The nozzle of a laser welding gun sits on a steel barrel that slides to set the focus. This part locks the barrel by hand, without turning it.

- Barrel: stainless steel, 9.96 mm across, passing right through.
- Seat: a flat floor in the gun's front, inside a threaded neck of 17 mm core diameter. The neck's mouth is 12 mm above the floor.
- Lock nut: aluminium. Its inner cone is 14 mm wide at 5 mm above the floor and narrows by 0.3 mm for each millimetre further out.
- A sensing current passes from the barrel to the neck.
- Hold the barrel against a 50 N push along its axis, and let it slide freely once the nut is loosened.
- Shop dust, some warmth from the weld.

Make 200 a year.

It has to squeeze evenly, carry current and not seize on stainless steel. Brass does all three, and C360 turns cleanly.

The bore is reamed to 10 H7, which gives 0.04 to 0.055 mm of play. At the barrel's own 9.96 mm there would be none, and the barrel might drag even with the nut loose. Outside, 5 mm of plain 14 mm diameter stands on the floor. Above it an 8 mm cone matches the nut's and narrows to 11.6 mm. The wall goes from 2 mm down to 0.8 mm, thin enough to bend onto the barrel.

A single 1 mm slit runs from end to end. Fully closed it would take 1 / π = 0.3 mm off the diameter, far more than the play to be taken up. Slits from one end only would leave a stiff ring at the floor.

If hand tightening gives 800 N along the cone, 8.5° of slope and as much friction angle turn it into 800 / tan 17° = 2600 N of squeeze. Bending the collet shut over the play of a 10 H7 bore takes about 300 N of it. At 0.15 friction the other 2300 N hold about 345 N.

The part in CadQuery (millimetres):

```python
"""Collet. Slit from end to end; the nut's cone closes it on the barrel.
The floor on which it stands is at z = 68, and z runs outward."""

import cadquery as cq

COLLET_START = 68
COLLET_CONE = 73
COLLET_END = 81
COLLET_D = 14
COLLET_TIP = 11.6
COLLET_BORE = 10  # reamed H7; the barrel is 9.96


def section(*corners):
    """Half section of a round piece, from corners (diameter, z)."""
    return cq.Workplane("XZ").polyline([(d / 2, z) for d, z in corners]).close()


COLLET_SLIT = 1

collet = (
    section((COLLET_BORE, COLLET_START), (COLLET_D, COLLET_START), (COLLET_D, COLLET_CONE), (COLLET_TIP, COLLET_END), (COLLET_BORE, COLLET_END))
    .revolve(360, (0, 0, 0), (0, 1, 0))
    .cut(
        cq.Workplane("XY", origin=(COLLET_D / 2, 0, COLLET_START))
        .rect(COLLET_D, COLLET_SLIT)
        .extrude(COLLET_END - COLLET_START)
    )
)

result = collet
```
